Enamelled copper wire, 0.2 to 1 mm thick, turns over this pulley on its way into the storage ring of a coil winder. Distances count from the plane in which the wire runs.
- Bearings: two 624 (4 × 13 × 5), side by side, from 5 behind the plane to 5 in front. Their inner rings are fixed on a spindle that doesn't turn.
- Behind them the spindle is 6 across. In front, a clip 7 across holds the inner rings.
- The spindle is pushed back by up to 14 for setting, toward a bracket whose face lies 21 behind the plane.
- Load: 30 N in the wire, so 60 N at most on the pulley.
- Speed: up to 5,000 rpm.
- The wire must stay in when it goes slack, and its enamel must not be scraped.
- 150 pieces a year, in a dry workshop.

A deep vee keeps slack wire in: the groove is 7 mm deep, from 42 across at the rims to 28 at the root. The root has a flat 1.2 wide, so even 1 mm wire rests on the bottom and isn't wedged between the flanks. Round 28 mm it bends with a strain of 0.5/14.5 = 3.4 %, which soft copper and its enamel take.

The rims must spare the enamel too. Slack wire rubs over the edges where the groove meets them, and wire being threaded also crosses their outer edges; left sharp, these would scrape it. So all four edges are rounded to 0.4 and polished together with the groove. The two roundings take up to 0.64 of a rim's width of 0.8; at 0.5 they wouldn't fit on the front rim.

The root lies midway between the two bearings, so they share the load equally and the pulley doesn't tip. They are pressed from the front into a 12.99 seat, against a lip with an 11.5 bore that clears the spindle. The back ends 6.5 behind the wire, which leaves the full 14 for setting.

Stainless 303 is harder than the wire, so fine wire doesn't soon cut a track in it, and it turns easily. Groove and seat are cut in one chucking to run true at 5,000 rpm.

The model, in CadQuery:

```python
"""Guide pulley."""

import cadquery as cq

B624_OUTSIDE, B624_WIDE = 13, 5  # ISO 15
SEAT_FIT = 0.01
SEAT_624 = B624_OUTSIDE - SEAT_FIT
SHOULDER_624 = 11.5
GUIDE_D = 42
GUIDE_ROOT = 28
GUIDE_RIM_R = 0.4  # on all edges of the rims, over which the wire rubs; polished with the groove
GUIDE_PULLEY_Z = (-6.5, B624_WIDE)


def turned(profile):
    """Revolves a closed profile of (diameter, z) about z."""
    return (
        cq.Workplane("XZ")
        .polyline([(d / 2, z) for d, z in profile])
        .close()
        .revolve(360, (0, 0, 0), (0, 1, 0))
    )


back, face = GUIDE_PULLEY_Z
result = (
    turned([(SHOULDER_624, back), (GUIDE_D, back), (GUIDE_D, back + 0.8), (GUIDE_ROOT, -0.6), (GUIDE_ROOT, 0.6), (GUIDE_D, face - 0.8), (GUIDE_D, face),
            (SHOULDER_624, face)])
    .faces(">Z")
    .workplane(origin=(0, 0, face))
    .hole(SEAT_624, 2 * B624_WIDE)
    .edges(cq.selectors.RadiusNthSelector(-1))  # the rims' four edges
    .fillet(GUIDE_RIM_R)
)
```
